This is the vacuum vessel of a bench manifold for solid phase extraction. Users watch 24 tubes fill through its two long sides. Measure from the middle of the inside floor.

- Rack: 261 x 68 mm, 7 mm corners, 5.5 mm bevel underneath. Two opposite corners are cut away, beyond 119 mm lengthways and 4 mm sideways from the middle, to pass the valve's nut either way round. It drops in and must stay free.
- Lid: its foam-lined groove, 300 x 102 mm outside and 264 x 66 mm inside, seals on the rim, 161 mm up.
- Tray: a pocket of 298 x 100 mm takes the foot.
- Valve: a 14.7 mm pilot passes through one end, 19 mm up and 18 mm off centre. It seals on a flat 26 mm across outside. The shank is 24 mm long and also takes an 8 mm nut inside.

Vacuum reaches 68 kPa, and a tugged hose puts 4 N·m on the valve. Water, alcohols, acetonitrile and hexane get on it at 5 to 40 °C. Keep it under 5.5 kg. We need 500 a year.

The sides must stay clear in acetonitrile, which attacks acrylic and polycarbonate, so I use soda-lime glass. Pressing it in one piece leaves no glued joints. Inside and outside both narrow downward by 0.5° to leave the tools, which keeps the walls an even 14 mm.

As a strip held at its ends, the long wall sees 0.068 x 266² / (2 x 14²) = 12 MPa, less what the floor carries. A 10 mm wall would see twice that. The floor spans only 69 mm, so 9 mm gives 2 MPa. The mass is 1.9 litres x 2.5 = 4.8 kg.

The floor's 6 mm inside fillet spreads stress and clears the rack's bevel. The end walls lie back 2 mm between corner ribs.

After annealing, the rim is ground flat for the foam. At 298 x 100 mm it has 1 mm of play in the groove. The 15 mm valve hole is drilled square to the sloping wall, so the valve seats evenly.

CAD program (FreeCAD, mm):

```python
"""Chamber.

z = 0 is the underside of the foot; the inside floor lies 9 mm up, at FLOOR.
POCKET_Z, RIM_Z, VALVE_Z and VALVE count from the bench, 19 mm below the foot.
"""

from math import radians, tan

import FreeCAD as App
import Part
from FreeCAD import Vector

DRAFT = 0.5  # on pressed and moulded walls
SLOPE = tan(radians(DRAFT))
POCKET_Z = 19
GLASS_L, GLASS_W, GLASS_H, GLASS_R = 298, 100, 170, 5
RIB_W, RIB_H, RIB_R = 9, 2, 5
WALL, FLOOR = 14, 9  # as a strip, the long wall sees 12 MPa at the working vacuum, 18 at a full one
ROOM_R, FLOOR_R, FOOT_R, RIM_BEVEL = 8, 6, 3, 0.8
WALL_HOLE_D = 15
ROOM_L, ROOM_W = GLASS_L - 2 * (RIB_H + WALL), GLASS_W - 2 * WALL
RIM_Z = POCKET_Z + GLASS_H
EDGE = 0.5
VALVE_Y, VALVE_Z = -18, 47
WALL_X = GLASS_L / 2 - RIB_H - (RIM_Z - VALVE_Z) * SLOPE
VALVE = App.Placement(
    Vector(WALL_X, VALVE_Y, VALVE_Z),
    App.Rotation(Vector(SLOPE, 0, 1), Vector(0, -1, 0), Vector(1, 0, -SLOPE), "ZXY"),
)  # square to the drafted wall: z points out of the chamber, x up


def rounded_rectangle(length, width, radius, z, x=0):
    dx, dy = length / 2 - radius, width / 2 - radius
    arcs = [
        Part.makeCircle(radius, Vector(x + sx * dx, sy * dy, z), Vector(0, 0, 1), start, start + 90)
        for sx, sy, start in ((1, 1, 0), (-1, 1, 90), (-1, -1, 180), (1, -1, 270))
    ]
    edges = []
    for arc, following in zip(arcs, arcs[1:] + arcs[:1]):
        edges += [arc, Part.makeLine(arc.Vertexes[-1].Point, following.Vertexes[0].Point)]
    return Part.Wire(edges)


def drafted_block(length, width, radius, bottom, top):
    """The sizes are those at the top; the walls draw in towards the bottom."""
    inset = (top - bottom) * SLOPE
    return Part.makeLoft(
        [
            rounded_rectangle(length - 2 * inset, width - 2 * inset, radius - inset, bottom),
            rounded_rectangle(length, width, radius, top),
        ],
        True,
        True,
    )


def edges_at(shape, z):
    return [e for e in shape.Edges if abs(e.CenterOfMass.z - z) < 1e-3]


def chamber_room():
    room = drafted_block(ROOM_L, ROOM_W, ROOM_R, FLOOR, GLASS_H)
    return room.makeFillet(FLOOR_R, edges_at(room, FLOOR))


holed = True

chamber = drafted_block(GLASS_L, GLASS_W, GLASS_R, 0, GLASS_H)
chamber = chamber.makeFillet(FOOT_R, edges_at(chamber, 0))
for side in (-1, 1):  # the end walls lie back between corner ribs
    profile = rounded_rectangle(
        2 * RIB_R, GLASS_W - 2 * RIB_W, RIB_R - EDGE, GLASS_H + 1, side * (GLASS_L / 2 - RIB_H + RIB_R)
    )
    chamber = chamber.cut(Part.Face(profile).extrude(Vector(-side * SLOPE, 0, -1) * (GLASS_H + 2)))
chamber = chamber.cut(chamber_room())
chamber = chamber.makeChamfer(RIM_BEVEL, edges_at(chamber, GLASS_H))
if holed:
    hole = Part.makeCylinder(WALL_HOLE_D / 2, 4 * WALL, Vector(0, 0, -2 * WALL))
    lowered = App.Placement(Vector(0, 0, -POCKET_Z), App.Rotation())
    chamber = chamber.cut(hole.transformed((lowered * VALVE).toMatrix()))

result = chamber
Part.show(result)
```
